A drone holds its height by a small pressure chip on its main board, in line with a cooling vent. Gusts through the vent would read as changes of height. Something must shield the chip.

- Chip: within 3 mm square, 0.95 mm high, on the board's top face.
- Above it: a flat plastic surface, 4.0 mm over the board, which comes down when the aircraft is closed.
- Slow changes of air pressure must reach the chip; draughts must not.
- No adhesive may touch the chip's port.
- It must press only lightly on chip and board, and come away with the upper part when the aircraft is opened.
- 30,000 a year.

Open-cell foam does both jobs: air pressure passes through it, but a draught is slowed to nothing much. The pad is 4 mm thick, the full height between board and plastic, so its border reaches down to the board round the chip. Over the chip it is squeezed to 3.05 mm, about a quarter, which closes the gap without pressing hard.

It is 6 mm square, so that foam stands on every side of the chip, with 1 mm corner radii. Tape goes on the upper face only. That keeps adhesive away from the port and lets the pad lift off with the upper part. A plain flat shape can be die cut from sheet.

The model, in CadQuery:

```python
"""Barometer foam."""

import cadquery as cq

BAROMETER_FOAM_W, BAROMETER_FOAM_T = 6, 4

foam = (
    cq.Workplane("XY")
    .rect(BAROMETER_FOAM_W, BAROMETER_FOAM_W)
    .extrude(BAROMETER_FOAM_T)
    .edges("|Z")
    .fillet(1)
)

result = foam
```
